Six columns hold up the top frame of a robot's body, and with it a load deck; at 50 robots a year that makes 300. Each is welded between a floor plate and the top frame's underside 102 mm above it, with its outer faces flush with the plates' edges and no more than 19 mm of room inward. It carries up to about 410 N down and 130 N sideways, and thin wall sheets screw to it with M4 on its centre lines: side walls at 30 and 96 mm above the floor plate, an end wall at 14 and 80 mm.

A square bar gives flat faces for the walls and needs only a saw cut at each end, so I take 16 mm S235, which welds easily. It stays 3 mm inside the room allowed.

The load hardly matters. With both ends welded, 130 N over 102 mm bends the post by 6.6 N m. Even through a tapped hole, 12 mm of width remains, a section modulus of 512 mm³, so the stress is 13 MPa. The threads and the seat for the sheets set the size, not strength.

The M4 holes go right through, so a post can face either way. The two directions sit 16 mm apart in height, so no hole runs into another. Every post gets all four holes, though some stay unused. That keeps one piece for all six places.

The part in OpenSCAD (millimetres):

```openscad
// Post.

$fn = 96;

FRAME_T = 6;
HEAVY_T = 8;
FLOOR_Z = 270;
FRAME_TOP = 386;
FLOOR_TOP = FLOOR_Z + FRAME_T;
RING_UNDER = FRAME_TOP - HEAVY_T;
POST = 16;
LUG_H = 12;
MID_Z = 306;
HIGH_Z = RING_UNDER - LUG_H / 2;
RIGHT = [0, 90, 0];
BACK = [-90, 0, 0];
eps = 0.01;

POST_END_Z = [MID_Z - POST, HIGH_Z - POST];

// Plain holes through the post at each height, along way; at a thread's diameter they are tapped through.
module drill(heights, way, d) {
    for (z = heights)
        translate([0, 0, z - FLOOR_TOP])
            rotate(way)
                cylinder(h = POST + 2 * eps, d = d, center = true);
}

difference() {
    translate([-POST / 2, -POST / 2, 0])
        cube([POST, POST, RING_UNDER - FLOOR_TOP]);
    drill([MID_Z, HIGH_Z], RIGHT, 4);
    drill(POST_END_Z, BACK, 4);
}
```
